Please design the piece that hangs a swivelling gripper head, 4.3 kg, from a gantry flange. The flange lies at 45° to the head's swivel axis and has four M8 screws on 36 x 70 mm, with two 8 mm dowels 70 apart midway between them.

Datum is the face against the swivel body, with the swivel axis at its centre. The body is 80 wide and is held by two M10 screws 47.5 either side of the axis and two 5 mm dowels 25 either side, all on the long centre line. A 26 mm bearing ends flush with that face and must stay free endwise.

A turning shaft tail, 16.97 across, enters 25 mm deep. It has air holes 5, 10, 15 and 20 mm in, each needing its own sealed line at 6 bar to a fixed M5 port clear of the flange. Four 3 mm leads come out of the tail's end. Sideways load: 320 N, 73 mm ahead of the face. Coolant; 500 a year.

Flange, body and air all meet here, so the block is also the outer half of a rotary union. I mill it from 6061-T6 plate, 119 x 80 x 48, and anodise it. One 45° slope takes the flange. The other mirrors it and gives two of the ports a square face on the side away from the gantry.

A notch 44 wide leaves 31 mm of metal round the shaft tail. It lets the leads out and gives the other two ports their floor.

The bore is 17.1. Five grooves of 19.6 hold O-rings of 1.5 cord at 5 mm pitch, with the four air holes midway between them. The room for each cord is (19.6 − 16.97) / 2 = 1.3 mm, a squeeze of 12 percent, enough to seal with little drag. A relief of 27 x 0.5 keeps the block off both rings of the bearing.

The model, in build123d:

```python
"""Mounting block. Its face against the rotary body lies on z = 0."""

import math
from collections import namedtuple
from build123d import *

Tap = namedtuple("Tap", "d depth drilled point lead", defaults=(140, 0.3))  # metric thread, its depth, the core drill's depth and point, the lead-in
Ream = namedtuple("Ream", "d depth drilled")  # an H7 hole, its depth, the depth of the drill before it
CORE = {3: 2.5, 4: 3.3, 5: 4.2, 6: 5, 8: 6.8, 10: 8.5, 14: 12.5}
REAM_STOCK = 0.2
POINT = 140  # carbide drills
LEAD = 0.3  # lead-in of small holes
EDGE = 0.5  # chamfer of edges, and lead-in of seats
BIG_DOWEL = Ream(5, 6.5, 7.3)
PORT = Tap(5, 5.5, 7)  # M5 air port
BODY_W = 80
MOUNT_Y = 47.5
BLOCK_DOWEL_Y = 25  # the body has a hole for one and a slot for the other
DUCT_D = 3
SEAT_ANGLE = 45
BLOCK_L, BLOCK_PLATE, BLOCK_T = 119, 10, 48  # the right slope mirrors the left, without its holes
NOTCH_W, NOTCH_FLOOR = 44, 31
GANTRY_ROW, GANTRY_Y, GANTRY_PITCH = 27, 35, 18  # the dowel hole up the slope, the two rows, the M8 holes either side
GANTRY_SIDE, GANTRY_TAP, GANTRY_DOWEL = -1, Tap(8, 12, 14), Ream(8, 10, 11)
BLOCK_TAP = Tap(10, 20, 23, POINT, EDGE)
UNION_BORE = 17.1
UNION_GROOVE_D = 19.6
UNION_GROOVE_W = 1.9
UNION_FIRST, UNION_PITCH, AIR_RING_D, AIR_RING_W = 2.5, 5, 21, 1.5  # between each two lies a ring of air
UNION_PORT_R, UNION_SCALLOP_D, UNION_SCALLOP_R = 14, 16, 6  # the drilling from each M5 port ends on this radius, where a scallop opens it into its ring
UNION_PORT_SPLAY = 45  # all four ports lie on the side away from the gantry, so that their fittings clear its flange
BLOCK_RELIEF_D, BLOCK_RELIEF_DEEP = 27, 0.5  # end room for both rings of the rear bearing
SIDES = (1, -1)


def polar(r, angle):
    return r * math.cos(math.radians(angle)), r * math.sin(math.radians(angle))


BLOCK_DOWELS = [(0, side * BLOCK_DOWEL_Y) for side in SIDES]
UNION_SEALS = [-UNION_FIRST - k * UNION_PITCH for k in range(5)]  # heights from the block's face
AIR_RINGS = [z - UNION_PITCH / 2 for z in UNION_SEALS[:-1]]
UNION_PORT_ANGLES = 2 * [side * UNION_PORT_SPLAY for side in SIDES]


def facing(origin, normal):
    """The place of a hole or screw in a face with that outward normal."""
    return Plane(origin, z_dir=normal).location


def slope(side):
    """A slope of the mounting block, from its edge nearer the rotary body. X runs up the slope, which here means away from the body, toward -Z."""
    run, rise = polar(1, SEAT_ANGLE)
    return Plane((side * BODY_W / 2, 0, -BLOCK_PLATE), x_dir=(-side * run, 0, -rise), z_dir=(side * rise, 0, -run))


def union_ports():
    """The four air ports in the block, each with the length of its drilling: those of the first two air rings in the plain slope, the others in the notch's floor."""
    faces = 2 * [slope(-GANTRY_SIDE)] + 2 * [Plane((0, 0, -NOTCH_FLOOR), z_dir=(0, 0, -1))]
    ends = [face.to_local_coords(Vector(*polar(UNION_PORT_R, angle), z)) for face, angle, z in zip(faces, UNION_PORT_ANGLES, AIR_RINGS)]
    return [(face.location * Pos(end.X, end.Y), AIR_RING_W - end.Z) for face, end in zip(faces, ends)]


class Bore(BasePartObject):
    """A hole down from each location, in steps of (diameter, depth), with a lead-in and the last drill's point."""

    def __init__(self, *steps, lead=0, lead_angle=45, point=180, above=0):
        mouth, last = steps[0][0] / 2 + lead, steps[-1]
        outline, depth = [(0, above), (mouth, above), (mouth, 0)], lead / math.tan(math.radians(lead_angle))
        for d, end in steps:
            if end > depth:
                outline += [(d / 2, -depth), (d / 2, -end)]
                depth = end
        outline.append((0, -depth - (last[0] / 2 / math.tan(math.radians(point / 2)) if point < 180 else 0)))
        wire = Wire.make_polygon([(r, 0, z) for r, z in dict.fromkeys(outline)])
        super().__init__(Solid.revolve(Face(wire), 360, Axis.Z), mode=Mode.SUBTRACT)


class Tapped(Bore):
    def __init__(self, tap):
        super().__init__((tap.d, tap.depth), (CORE[tap.d], tap.drilled), lead=tap.lead, point=tap.point)


class Reamed(Bore):
    def __init__(self, ream):
        super().__init__((ream.d, ream.depth), (ream.d - REAM_STOCK, ream.drilled), lead=LEAD, point=POINT)


x = BODY_W / 2
tip = x - (BLOCK_T - BLOCK_PLATE) / math.tan(math.radians(SEAT_ANGLE))
with BuildPart() as block:
    with BuildSketch(Plane.XZ):
        Polygon((x, 0), (-x, 0), (-x, -BLOCK_PLATE), (-tip, -BLOCK_T), (tip, -BLOCK_T), (x, -BLOCK_PLATE), align=None)
    extrude(amount=BLOCK_L / 2, both=True)
    chamfer(block.faces().sort_by(Axis.Z)[-1].edges(), EDGE)
    with Locations((0, 0, -NOTCH_FLOOR)):
        Box(BODY_W, NOTCH_W, BLOCK_T, align=(Align.CENTER, Align.CENTER, Align.MAX), mode=Mode.SUBTRACT)
    with Locations(slope(GANTRY_SIDE).location), Locations((GANTRY_ROW, 0)):  # the gantry's face: four M8 and two 8 H7 dowel holes
        with GridLocations(2 * GANTRY_PITCH, 2 * GANTRY_Y, 2, 2):
            Tapped(GANTRY_TAP)
        with GridLocations(0, 2 * GANTRY_Y, 1, 2):
            Reamed(GANTRY_DOWEL)
    with Locations((0, MOUNT_Y), (0, -MOUNT_Y)):
        Tapped(BLOCK_TAP)
    with Locations(*BLOCK_DOWELS):
        Reamed(BIG_DOWEL)
    Bore((BLOCK_RELIEF_D, BLOCK_RELIEF_DEEP))
    with Locations((0, 0, -BLOCK_RELIEF_DEEP), facing((0, 0, -NOTCH_FLOOR), (0, 0, -1))):
        Bore((UNION_BORE, NOTCH_FLOOR / 2), lead=LEAD)
    with Locations(*[(0, 0, z) for z in UNION_SEALS]):
        Cylinder(UNION_GROOVE_D / 2, UNION_GROOVE_W, mode=Mode.SUBTRACT)
    for z, angle, (port, length) in zip(AIR_RINGS, UNION_PORT_ANGLES, union_ports()):  # each ring of air, and the way to it from its port
        with Locations((0, 0, z)):
            Cylinder(AIR_RING_D / 2, AIR_RING_W, mode=Mode.SUBTRACT)
            with Locations(polar(UNION_SCALLOP_R, angle)):
                Cylinder(UNION_SCALLOP_D / 2, AIR_RING_W, mode=Mode.SUBTRACT)
        with Locations(port):
            Tapped(PORT)
            Bore((DUCT_D, length), point=POINT)

result = block.part
```
